This is the shell on which a 400 mm wide, 2 mm thick conveyor belt runs, at either end of a straight conveyor.

- Axis 30 mm below the belt's inner face.
- Carried by two round discs on the shaft, centred 184 mm from the middle on each side, welded in from the ends and cut to suit the shell's bore.
- A drive chain passes beside it: nothing may reach beyond 204 mm from the middle.
- The belt must find the middle by itself; side rails stand close to it.
- The belt's strands pull with up to 1,900 N together.
- Dry hall, steel dust, bare contact with the belt.
- 80 a year.

A belt climbs toward the larger diameter, so the shell is crowned. The middle 224 mm is cylindrical at 60 mm; over the last 90 mm at each end the radius falls by 0.4 mm. That centres the belt without stretching its middle much.

The length is 404 mm: 2 mm more than the belt on each side, and 2 mm inside the chain's limit.

I start from precision tube of 60 × 3 mm, whose outside is true enough to leave as it is; only the two tapers are turned. The wall keeps 2.6 mm at the ends. Between discs 368 mm apart, 1,900 N spread over the belt's width bends the tube with about 80 N m; at 7,300 mm³ that is 11 MPa.

S235 welds to the discs. Zinc plating after welding protects the running face, where paint would wear off under the belt.

The model, in CadQuery:

```python
"""Drum tube."""

import cadquery as cq

DRUM_D = 60
DRUM_WALL = 3
DRUM_L = 404
CROWN = 0.4
CROWN_L = 90

d = DRUM_D
wall = DRUM_WALL
length = DRUM_L

r, end = d / 2, length / 2
tube = (  # the crown keeps the belt in the middle
    cq.Workplane("XZ")
    .polyline(
        [
            (r - wall, -end),
            (r - CROWN, -end),
            (r, CROWN_L - end),
            (r, end - CROWN_L),
            (r - CROWN, end),
            (r - wall, end),
        ]
    )
    .close()
    .revolve(360, (0, 0, 0), (0, 1, 0))
)

result = tube
```
